A vacuum interrupter is a ceramic tube with a steel cap at each end, brazed in a furnace. A ring between cap and tube must keep the joint tight for decades.

- Tube: alumina; its metallised end face runs from 76 to 88 mm diameter.
- Cap: stainless steel, with a flat rim from 77 to 88 mm diameter.
- As the joint cools from about 800 °C, the cap shrinks some 0.6 mm more in diameter than the tube (80 mm × 780 K × 10 millionths). The ceramic must not crack.
- Axial load: up to 2,330 N, if all the contact force passes this way; 10,000 operations.
- High vacuum inside; the piece must give off no gas.
- It must not stand out beyond the 88 mm of tube and cap.
- Two to an interrupter and three interrupters to a breaker make 7,200 a year.

Steel brazed straight onto alumina would crack it on cooling, so something soft has to take up the 0.6 mm. Oxygen-free copper yields easily, brazes well and gives off little gas in a vacuum.

The ring meets the ceramic only with the edge of a wall 1 mm thick, between 78 and 80 mm diameter. Such a wall bends with the cap and passes little force to the tube; a thick one would drag the ceramic along. 4 mm of its height are free to flex.

At the other end a foot, 86 mm across and 1 mm thick, gives a broad seam on the cap's rim. Steel can bear that. The corner between wall and foot is rounded to 0.5 mm.

Thin as it is, the wall has 248 mm² of section, so 2,330 N is 9 N/mm². The ring is turned from copper tube, which wastes far less than solid bar, and parted off behind its foot.

The part in OpenSCAD (millimetres):

```openscad
// Seal ring. Soft copper, brazed by its foot to the cap and edge-on to the envelope: it yields as they shrink apart, and spares the ceramic.

$fn = 192;

SEAL_RING_D = 80;
SEAL_RING_BORE = 78;
SEAL_RING_L = 5;
SEAL_FOOT_D = 86;
SEAL_FOOT_T = 1;
SEAL_FOOT_R = 0.5;
SEAL_RING_SIDE = [
    [SEAL_FOOT_D / 2, 0],
    [SEAL_FOOT_D / 2, SEAL_FOOT_T],
    [SEAL_RING_D / 2, SEAL_FOOT_T],
    [SEAL_RING_D / 2, SEAL_RING_L]
];

// Half a section, as (radius, z), to revolve about z.
module profile() {
    // Rounds only the inner corner, between foot and wall.
    offset(r = -SEAL_FOOT_R)
        offset(delta = SEAL_FOOT_R)
            polygon(concat(
                [[SEAL_RING_BORE / 2, 0]],
                SEAL_RING_SIDE,
                [[SEAL_RING_BORE / 2, SEAL_RING_L]]
            ));
}

module ring() {
    rotate_extrude()
        profile();
}

ring();
```
